Close the open side of a drive wheel's gear case, on either side of a robot vacuum cleaner; 100,000 a year. Positions are in mm along the case from the motor's axis, heights outward from its open rim. The rim follows radii of 15 at 0 and 16.5 at 53.85; the wall is 2 thick. Sockets 7.3 wide and 1.2 deep, with pilots for 2.2 mm tapping screws (heads 4.2 wide and 1.8 high), lie at (14, ±11) and (73.35, 0). Steel pins, 2 thick, end at +1.3 at 9.5, 21 and 36; the last bears most. The middle pin's gear ends at −0.8, the others at −0.2. The motor pinion ends at −6 and its 2 mm shaft at −5.5. A 7 mm nylon axle at 53.85 ends at +1.8, turns at 85 rpm and pushes with up to 50 N. The whole case swings 27° about 0 in an outer seat, 8.4 across, from +2.7 to +4.7, under 18 N.

This cover is also two bearings, which settles the material: acetal runs well against the nylon axle and in the outer seat, without bushes. At 50 N the 7.2 mm bore sees about 50 / (7 × 1.5) = 5 MPa, at a crawl and greased.

The plate is 2 mm thick. An 8 mm stub, 3.6 mm long, forms the pivot; 18 N on it makes less than 1 MPa in bending.

Shrinkage is the risk with three pins in a row. Only the most loaded pin gets a round seat. The other two lie in slots, 0.2 mm longer each way along the row, so the cover still goes on when the two mouldings shrink a little differently. Round spigots, 7 mm wide, enter the case's sockets.

A 0.6 mm pad at the middle pin leaves its gear a gap of 0.2 mm; with as much at the case's end, its end play is 0.4 mm. A tube reaches to −5.1 mm, clears the motor shaft and stops the pinion from creeping off. The cover is symmetrical about its long axis, so one two-plate mould serves both sides.

The part in build123d (millimetres):

```python
"""Gear cover."""

import math
from build123d import *

DRAFT = 0.6
SMALL_CLEAR = 2.5
CASE_DEPTH = 13
PLATE = 2
PIN_FLOOR = 0.5
THRUST_D = 4.6
END_PLAY = 0.2
PIN_SLOT = 0.2
WHEEL_STAGES = ((0.5, 13, 25), (0.5, 12, 34), (0.6, 12, 38), (0.7, 13, 38))  # module, pinion, wheel
PINION_Z = (2.5, 7)
SECOND_GEAR_Z = (8.4, 12.2)
AXES = [sum(m * (a + b) / 2 for m, a, b in WHEEL_STAGES[:k]) for k in range(5)]
ARM = AXES[-1]
GEAR_PINS = [(x, 0) for x in AXES[1:4]]  # pins, teeth and the cover's bore are greased at assembly with a synthetic PTFE grease for plastics
NOSE_R = 15
TAIL_R = 16.5
STUB_D = 8
CASE_SCREWS, SPIGOT_D, SPIGOT_H = [(14, 11), (14, -11), (ARM + 19.5, 0)], 7, 1.2


def polar(r, angle, about=(0, 0)):
    return about[0] + r * math.cos(math.radians(angle)), about[1] + r * math.sin(math.radians(angle))


def discs(d, *places):
    with BuildSketch() as sketch:
        with Locations(*(places or [(0, 0)])):
            Circle(d / 2)
    return sketch.sketch


def rect(x0, x1, y0, y1, r=0):
    with BuildSketch() as sketch:
        with Locations(((x0 + x1) / 2, (y0 + y1) / 2)):
            RectangleRounded(x1 - x0, y1 - y0, r) if r else Rectangle(x1 - x0, y1 - y0)
    return sketch.sketch


def wrap(*circles):
    """The outline of a band laid round circles (centre, radius), listed anticlockwise."""
    normals = []
    for (a, ra), (b, rb) in zip(circles, circles[1:] + circles[:1]):
        normals.append(math.degrees(math.atan2(b[1] - a[1], b[0] - a[0]) - math.acos((ra - rb) / math.dist(a, b))))
    with BuildSketch() as sketch:
        with BuildLine():
            for k, (at, r) in enumerate(circles):
                start, end = normals[k - 1], normals[k]
                ThreePointArc(polar(r, start, at), polar(r, start + (end - start) % 360 / 2, at), polar(r, end, at))
                to, to_r = circles[(k + 1) % len(circles)]
                Line(polar(r, end, at), polar(to_r, end, to))
        make_face()
    return sketch.sketch


def joined(*sketches, less=(), within=None):
    with BuildSketch() as sketch:
        add(sketches)
        if less:
            add(less, mode=Mode.SUBTRACT)
        if within:
            add(within, mode=Mode.INTERSECT)
    return sketch.sketch


def slotted(d, reach, *places):
    """Holes drawn out along x by reach to each side."""
    return joined(*(wrap(((x - reach, y), d / 2), ((x + reach, y), d / 2)) for x, y in places or [(0, 0)]))


def stand(prism, z0, z1, mode=Mode.ADD):
    """Sets a shape that was built upward from 0 on the level z0, pointing toward z1."""
    if z1 < z0:
        prism = mirror(prism, Plane.XY, mode=Mode.PRIVATE)
    add(Pos(Z=z0) * prism, mode=mode)


def rise(sketch, z0, z1, draft=DRAFT, mode=Mode.ADD, r=0):
    """Extrudes a sketch from z0 to z1, up or down; it narrows by the draft on its way. r rounds its far end."""
    prism = extrude(sketch, abs(z1 - z0), taper=draft, mode=Mode.PRIVATE)
    if r:
        prism = Part([solid.fillet(r, solid.edges().group_by(Axis.Z)[-1]) for solid in prism.solids()])
    stand(prism, z0, z1, mode)


def sink(sketch, z0, z1, draft=DRAFT, r=0):
    """A pocket with its mouth at z0 and its floor at z1, where r rounds its corners."""
    rise(sketch, z0, z1, draft, Mode.SUBTRACT, r)


def bore(d, z0, z1, *places):
    sink(discs(d, *places), z0, z1, 0)


def lead_in(hole, z, way, size=0.3):
    """Chamfers a hole's mouth at z; way is 1 if the hole runs upward from there."""
    sink(offset(hole, size, kind=Kind.INTERSECTION, mode=Mode.PRIVATE), z, z + way * (size + 0.1), 45)


def case_outline(grow=0):
    return wrap(((0, 0), NOSE_R + grow), ((ARM, 0), TAIL_R + grow))


def tail_ear():
    return wrap(((ARM + 14, 0), 4.5), (CASE_SCREWS[2], SPIGOT_D / 2 + 0.05))


pad = SECOND_GEAR_Z[1] + END_PLAY - CASE_DEPTH
# The third pin, which bears most, has a round seat; the other two lie in slots along the line of centres
seats = [(slotted(2.05, PIN_SLOT, GEAR_PINS[0]), 0), (slotted(2.05, PIN_SLOT, GEAR_PINS[1]), pad), (discs(2.05, GEAR_PINS[2]), 0)]
with BuildPart() as cover:
    rise(joined(case_outline(), tail_ear()), 0, PLATE, 0)
    rise(joined(case_outline(-PLATE - 0.15), less=[case_outline(-PLATE - 1.15), rect(8, ARM + 20, -20, 20)]), 0, -1.5, 0)
    rise(discs(STUB_D + 4), PLATE, PLATE + 0.4, 0)
    rise(discs(STUB_D), PLATE, PLATE + 3.6)
    # A tube inside keeps the pinion on its shaft
    keeper = PINION_Z[1] + 0.9 - CASE_DEPTH
    rise(discs(6.6), 0, keeper)
    sink(discs(STUB_D - 4), keeper, PLATE + 1.8)
    bore(7.2, 0, PLATE, (ARM, 0))
    lead_in(discs(7.2, (ARM, 0)), 0, 1)
    rise(discs(THRUST_D, GEAR_PINS[1]), 0, pad, 0)
    for seat, mouth in seats:
        sink(seat, mouth, PLATE - PIN_FLOOR, 0)
        lead_in(seat, mouth, 1, 0.2)
    rise(discs(SPIGOT_D, *CASE_SCREWS), 0, -SPIGOT_H, 0)
    bore(4.6, PLATE, 0.1, *CASE_SCREWS)
    bore(SMALL_CLEAR, -SPIGOT_H, PLATE, *CASE_SCREWS)

result = cover.part
```
